The upper floor of a floor-cleaning robot carries wet tanks, a catch basin and blowers, 200 N in all, and holds the covers; 1,500 are needed a year. With the origin on the floor midway between the wheels and y forward, it stands at z 332 on M6 posts at (±203.5,158) and (±203.5,−185), and passes 38 mm air seats at (−84,10), (−84,90), (111,20), (111,115), 19 mm couplings and a drain at (50,−130), (90,−130), (−150,60), (−180,100), and 44x16 cable grommets at (0,−216), (±60,−216), (−110,236). M4 screws hold the basin (±178,60; ±135,190), which covers x ±195, y −24 to 211, a display bracket (±60,234), valves (±21,−180; −180±21,−60), a relay (125±42,228), side blocks (about ±220,15) and blowers (52 mm round the second and third air seats, at 70°, 190°, 310°); at z 353 they hold the front cover at (±130,262) and a mast at x ±20 and ±120, y −238, while 3.9 mm tapping screws hold the side covers at (±218,−40), (±218,−150).

Nearly everything here is a hole in one plane, so a laser-cut sheet does the work, and the screws at z 353 sit in five tabs bent up from the same blank: one each side, two in front, one behind. No separate brackets have to be lined up. The three rear cable holes are too near their bend for the laser, though: they end 10 mm from the tab's inner face, and a slot this long wants about 14 mm (2.5 thicknesses plus the 4 mm bend radius). Cut in the blank they would be pulled out of shape, so I leave these three out of it and have them milled to 44 x 16 mm after bending, from the flat underside and before the powder coat. That costs each deck a further clamping. The model shows the finished holes, with a note that these three are milled.

I take 4 mm S355, powder-coated against the wet. At 4 mm an M4 thread has one diameter of depth, so blowers, valves and basin screw straight into the plate without nuts. The side covers' screws pass through 4.5 mm holes; the front and rear tabs are tapped.

Strength is no worry. With all 200 N at mid-span between posts 407 mm apart, the moment is 20 N m. The cut there, through both windows and a cable hole, keeps 278 mm of width, which gives about 27 MPa. That leaves room for two lightening windows, 190 x 60 and 70 x 130 mm. I put them only under the basin, so a spill cannot fall through onto the electrics. Small lobes at the sides reach out to the blocks at x ±220.

The model, in CadQuery:

```python
"""Upper deck. The part's z = 0 is its underside, 332 above the floor; the heights of the robot's shell count from the floor."""

import math
import cadquery as cq

RIM_PLAN = [(0, -267), (79, -264), (150, -262), (193, -242), (219, -202), (228, -146), (228, -61), (227, 40), (221, 137), (212, 211), (184, 258), (136, 282), (69, 289), (0, 290)]
FOOT_PLAN = [(0, -267), (76, -264), (158, -261), (209, -243), (236, -204), (241, -147), (241, -60), (239, 40), (232, 137), (222, 211), (192, 259), (141, 281), (71, 289), (0, 290)]
PLAN_HALF, PLAN_MIDDLE = (228, 278), 12
RIM_Z, RIM_FALL = 500, 0.07  # the rim's height at y = 0, and its fall toward the front
FOOT_Z = 80
FACET = (9, 14)  # inset and height of the bevel above the rim
WALL = 3
FLANK_TOP_Y = 15
DECK_Z = 332
FRAME_T = 4
DECK_TOP = DECK_Z + FRAME_T
POSTS = [(203.5, 158), (203.5, -185)]
BLOCK = 12
BLOCK_SCREW = 14
TAB_Z, SIDE_TAB, FRONT_TAB, REAR_TAB = 353, 218, 262, 238
SIDE_SCREWS = (-150, -40)
FRONT_SCREW = 130
MAST_SCREWS = (20, 120)
FACE_FOOT_SCREW = (60, 234)
BRUSH_Y = 115
WET_X = -84
DRY_X = 111
WASTE_IN, WASTE_OUT, DUST_IN, DUST_OUT, WASTE_DRAIN = (WET_X, 10), (WET_X, 90), (DRY_X, BRUSH_Y), (DRY_X, 20), (-150, 60)
AIR_PORTS = [WASTE_IN, WASTE_OUT, DUST_IN, DUST_OUT]
TANK_PORTS = [(50, -130), (90, -130)]
TUB_SCREWS = [(178, 60), (135, 190)]
TUB_DRAIN = (-180, 100)
BLOWER_EARS = [(52 * math.cos(math.radians(a)), 52 * math.sin(math.radians(a))) for a in (70, 190, 310)]
FILL_VALVE_AT = (0, -180)
WASTE_VALVE_AT = (-180, -60)
RELAY_AT = (125, 228)
UNIT_SIZES = {"safety relay": (72, 30, 40), "valve": (30, 24, 45)}
WIRE_HOLE = (44, 16)
DECK_WIRE_HOLES = [(60, -216), (-60, -216), (0, -216), (-110, 236)]


def both(points):
    """Each point and its mirror image."""
    return [(s * x, y) for x, y in points for s in (1, -1)]


def symmetric(half):
    """An outline from its right half."""
    return [*half, *[(-x, y) for x, y in reversed(half) if x]]


def shifted(points, by):
    return [(x + by[0], y + by[1]) for x, y in points]


def ears(kind, at=(0, 0)):
    return shifted(both([(UNIT_SIZES[kind][0] / 2 + 6, 0)]), at)


def rim_z(y):
    return RIM_Z - RIM_FALL * y


def ring(plan, inset, height):
    """A closed section: the plan drawn in by inset, at the height that a function of y gives."""
    points = [(x * (1 - inset / PLAN_HALF[0]), y - (y - PLAN_MIDDLE) / PLAN_HALF[1] * inset) for x, y in symmetric(plan)]
    # the plan's points are the poles of a uniform cubic spline, which passes through these knots
    knots = [
        ((a[0] + 4 * b[0] + c[0]) / 6, (a[1] + 4 * b[1] + c[1]) / 6)
        for a, b, c in zip(points[-1:] + points[:-1], points, points[1:] + points[:1])
    ]
    spline = cq.Edge.makeSpline(
        [cq.Vector(x, y, height(y)) for x, y in knots],
        periodic=True,
        parameters=[float(k) for k in range(len(knots) + 1)],
    )
    return cq.Wire.assembleEdges([spline])


def hull(depth=0):
    """The flared wall up to the rim, that far under the surface."""
    drop = depth * math.tan(math.atan2(*FACET) / 2)
    wall = []
    for s in (0, 0.25, 0.5, 0.75, 1):
        plan = [tuple(f + (r - f) * s ** 3 for f, r in zip(foot, rim)) for foot, rim in zip(FOOT_PLAN, RIM_PLAN)]
        wall.append(ring(plan, depth, lambda y: FOOT_Z - depth + (rim_z(y) - drop - FOOT_Z + depth) * s))
    return cq.Solid.makeLoft(wall)


def on_surface(solid, point, way):
    """Where a ray first meets a solid."""
    inside = cq.Edge.makeLine(point, point + way * 100).intersect(solid)
    return min((v.Center() for v in inside.Vertices()), key=lambda hit: (hit - point).Length)


def block_screws():
    """The two through the upper deck, into the blocks behind the shell's flanks."""
    skin = hull()
    outer = on_surface(skin, cq.Vector(300, FLANK_TOP_Y, DECK_TOP + BLOCK / 2), cq.Vector(-1, 0, 0))
    spot = cq.Vertex.makeVertex(*outer.toTuple())
    normal = min(skin.Faces(), key=lambda f: f.distance(spot)).normalAt(outer)
    out = cq.Vector(normal.x, normal.y, 0).normalized() * math.copysign(1, normal.x)
    screw = on_surface(hull(WALL), outer, out * -1) - out * (0.2 + BLOCK_SCREW)
    return both([(screw.x, screw.y)])


def blower_screws():
    return shifted(BLOWER_EARS, WASTE_OUT) + shifted(BLOWER_EARS, DUST_OUT)


def hung_screws():
    """For the units under the upper deck."""
    return ears("valve", FILL_VALVE_AT) + ears("valve", WASTE_VALVE_AT) + ears("safety relay", RELAY_AT)


def deck_taps():
    return blower_screws() + hung_screws() + both(TUB_SCREWS + [FACE_FOOT_SCREW])


t, top, z = FRAME_T, TAB_Z + 9 - DECK_Z, TAB_Z - DECK_Z
side, front, rear = SIDE_TAB - 2 * t, FRONT_TAB - 2 * t, 2 * t - REAR_TAB


def tab(plane, root, s, start, end):
    """A tab bent up from the plate's edge at root, toward s, at an inner radius of t."""
    c = math.sqrt(0.5)
    return (
        cq.Workplane(plane)
        .workplane(offset=start)
        .moveTo(root, 0)
        .threePointArc((root + s * 2 * t * c, 2 * t * (1 - c)), (root + s * 2 * t, 2 * t))
        .lineTo(root + s * 2 * t, top)
        .lineTo(root + s * t, top)
        .lineTo(root + s * t, 2 * t)
        .threePointArc((root + s * t * c, 2 * t - t * c), (root, t))
        .close()
        .extrude(end - start)
    )


# the plate, with a lobe on each flank
lobe = [(side, FLANK_TOP_Y - 14), (side + 17, FLANK_TOP_Y - 14), (side + 17, FLANK_TOP_Y + 14), (side, FLANK_TOP_Y + 14)]
deck = (
    cq.Workplane("XY")
    .polyline(symmetric([(190, rear), (side, -200), *lobe, (side, 178), (156, front)]))
    .close()
    .extrude(t)
)
for r, corners in ((10, [(190, rear), (side, -200)]), (4, [*lobe, (156, front)]), (20, [(side, 178)])):
    deck = (
        deck.edges("|Z")
        .filter(lambda e: any(math.hypot(abs(e.Center().x) - x, e.Center().y - y) < 0.1 for x, y in corners))
        .fillet(r)
    )

# the bent tabs
for s in (1, -1):
    deck = deck.union(tab("XZ", s * side, s, -SIDE_SCREWS[1] - 15, -SIDE_SCREWS[0] + 15))
    deck = deck.union(tab("YZ", front, 1, s * FRONT_SCREW - 16, s * FRONT_SCREW + 16))
deck = deck.union(tab("YZ", rear, -1, -135, 135))

# the screw holes in the tabs
deck = (
    deck.cut(
        cq.Workplane("YZ", origin=(-SIDE_TAB, 0, 0))
        .pushPoints([(y, z) for y in SIDE_SCREWS])
        .circle(4.5 / 2)
        .extrude(2 * SIDE_TAB)
    )
    .cut(
        cq.Workplane("XZ", origin=(0, FRONT_TAB, 0))
        .pushPoints(both([(FRONT_SCREW, z)]))
        .circle(4 / 2)
        .extrude(2 * t)
    )
    .cut(
        cq.Workplane("XZ", origin=(0, rear, 0))
        .pushPoints(both([(x, z) for x in MAST_SCREWS]))
        .circle(4 / 2)
        .extrude(2 * t)
    )
)

# the holes in the plate
for points, d in (
    (AIR_PORTS, 38),
    (TANK_PORTS + [WASTE_DRAIN, TUB_DRAIN], 19),
    (block_screws(), 4.5),
    (both(POSTS), 6.6),
    (deck_taps(), 4),
):
    deck = deck.cut(cq.Workplane("XY").pushPoints(points).circle(d / 2).extrude(t))

# the three at y = -216 are too near the bend for the blank: mill them after bending, before coating
deck = deck.cut(cq.Workplane("XY").pushPoints(DECK_WIRE_HOLES).slot2D(*WIRE_HOLE).extrude(t))

for x, y, w, h in ((0, 175, 190, 60), (15, 55, 70, 130)):  # lightening windows, only where the tub covers them
    deck = deck.cut(cq.Workplane("XY").center(x, y).rect(w, h).extrude(t).edges("|Z").fillet(12))

result = deck
```
